Stiffen the foot of a sheet-steel battery case. The case's upright wall and its outward foot are one bent sheet, 1.5 mm thick, with an inner bend radius of 1.5 mm; the foot sticks out 30 mm. It is bolted down 15 mm from the wall, and when the vehicle hits a pothole each of four bolts along the foot pulls with 370 N. Six stiffeners share that work, set at least 33 mm from the bolts. A folding handle starts 105 mm above the foot. There are twelve in a vehicle, so 6,000 a year, and they live in road spray.

A small gusset between wall and foot turns the soft corner into a stiff one. It is cut by laser from 2 mm DC01, the same soft steel as the case, and welded along both legs. Being flat, it needs no tool even at 6,000 a year.

It reaches 28 mm out, 2 mm short of the foot's edge, which leaves a ledge for the weld. It is 45 mm high, far below the handle. Each rib carries 4 × 370 / 6 = 247 N at 15 mm, or 3.7 Nm. At the wall, where the cut inner corner leaves a 2 × 42 mm section, that makes about 6.3 MPa, which is little for this steel, so the foot now bends only between the ribs.

The inner corner is cut off by 3 mm at 45°, so the rib clears the bend and sits flat on both faces. The two outer corners have a 5 mm radius, which is kinder to hands and holds the powder coat better.

The part in build123d (millimetres):

```python
"""Pack rib."""

from build123d import *

THIN = 2
PACK_T = 1.5
PACK_FOOT = 30
PACK_RIB_H = 45


def rounded_outline(points):
    """A face through (u, v) or (u, v, corner radius)."""
    with BuildSketch(mode=Mode.PRIVATE) as outline:
        with BuildLine():
            Polyline(*[p[:2] for p in points], close=True)
        make_face()
        for p in points:
            if len(p) > 2:
                fillet(outline.vertices().sort_by_distance((p[0], p[1], 0))[0], p[2])
    face = outline.sketch.face()
    return face if face.normal_at().Z > 0 else -face


def prism(points, plane, start, end):
    with BuildPart(mode=Mode.PRIVATE) as body:
        with BuildSketch(plane.offset(start)):
            add(rounded_outline(points))
        extrude(amount=end - start)
    return body.part


def make_pack_rib():
    """Stands between a side and its foot, clear of the bend. Drawn lying flat: x runs out from the wall, y up from the foot."""
    toe, clip = PACK_FOOT - 2, 2 * PACK_T
    with BuildPart() as rib:
        add(prism([(clip, 0), (toe, 0), (toe, PACK_RIB_H / 2, 5), (toe / 3, PACK_RIB_H, 5), (0, PACK_RIB_H), (0, clip)], Plane.XY, -THIN / 2, THIN / 2))
    return rib.part


result = make_pack_rib(*())
```
